The thumb of a prosthetic hand swings through 37° on a fixed steel post, and this part is its bearing.
- Post: 4.96 mm in diameter, with 12.2 mm free between a frame face and the post's own collar, which is 6.56 mm across.
- Thumb: a 3 mm aluminium bar with a 7 mm hole, reamed to H6 (+0.009/0). The bar's outer face runs 0.3 mm from the frame face, and its inner face 8.9 mm from the collar.
- The part must hold the bar square to the post. Nothing else does.
- In a full pinch the post takes up to 440 N, and a link beside the bar tilts the thumb with 1.8 N m. Both double if the hand is forced.
- The link's pin is 12.6 mm from the post; its eye is 9.4 mm across. The link runs on the collar's side of the bar, its middle 5 mm from the bar's.
- Slow movement. 1,200 a year.

The link pulls beside the bar and would tilt a short bearing hard, so the bearing should run on past the link, as long as the post allows. The sleeve is 12 mm long, which leaves 0.2 mm of end play. Direct load gives 440 / (5 × 12) = 7 MPa. The bar's middle lies 4.3 mm from the sleeve's, and 440 N on that lever makes 1,890 N mm. This works against the link's 1,800 N mm, because the link pulls close to the sleeve's middle. The 90 N mm left over add 6 × 90 / (5 × 12²) = 0.8 MPa at the ends. That makes 8 MPa, and 16 MPa if the hand is forced. Brass can take that at this slow swing, and turns easily from bar.

The part has two diameters. A seat of 7.04 mm is pressed through the bar and stands 0.2 mm out beyond it, so the sleeve rubs on the frame and the bar does not. Behind it an 8 mm barrel, 8.8 mm long, fills the gap to the collar, and its shoulder sets the bar's position. The 5 mm bore is reamed to size after pressing, because the press fit closes it.

The link's whole tilt passes from the bar to the sleeve through this short seat, so the thumb hangs on the press fit. The seat is therefore turned to 7.04 js7 (±0.0075), which leaves 0.024 to 0.048 mm of interference. At the loosest, the bar grips the seat with about 50 MPa over 2.9 mm, behind the chamfer. With a friction of 0.15 that is 50 × π × 7 × 2.9 × 0.15 = 480 N, and on the shoulder's 4 mm radius it holds 1.9 N m, just over the 1.8 of a full pinch. A forced hand's 3.6 N m overcomes that grip. The other 1.7 N m bears on the ends of the seat with 6 × 1,700 / (7 × 2.9²) = 173 MPa, and the direct load adds 880 / (7 × 2.9) = 43 MPa. Half-hard brass yields at about 300 MPa, so the seat is not crushed, but a thumb with the loosest fit may give a little.

CAD program (CadQuery, mm):

```python
"""Thumb sleeve. z = 0 is its shoulder, on the bar's inner face; the seat points up through the bar, the barrel down to the post's collar."""

import cadquery as cq

SLEEVE_PRESS = 0.04


def flanged_bush(outer, bore, length, flange, thick):
    """The flange lies under z = 0, the sleeve over it."""
    return (
        cq.Workplane("XY")
        .circle(flange / 2)
        .extrude(-thick)
        .faces(">Z")
        .workplane()
        .circle(outer / 2)
        .extrude(length)
        .faces(">Z")
        .edges()
        .chamfer(0.3)
        .faces("<Z")
        .edges()
        .chamfer(0.2)
        .faces(">Z")
        .workplane()
        .hole(bore)
        .faces("<Z")
        .edges(cq.selectors.RadiusNthSelector(0))
        .chamfer(0.3)
    )


DRIVE_LEVEL = 6
CRANK = 15.8
PIVOT_D = 5
PIVOT_PROUD = 0.3
BAR_T = 3
INDEX = -20.5  # level of the finger bar's middle, across the palm; the thumb's bar lies at INDEX
SLEEVE_D = 8
SLEEVE_SEAT = 7
END_PLAY = 0.1
CRANK_LEVEL = DRIVE_LEVEL - CRANK

result = flanged_bush(
    SLEEVE_SEAT + SLEEVE_PRESS,
    PIVOT_D,
    BAR_T + 0.2,
    SLEEVE_D,
    CRANK_LEVEL - PIVOT_PROUD - INDEX - BAR_T / 2 - END_PLAY,
)
```
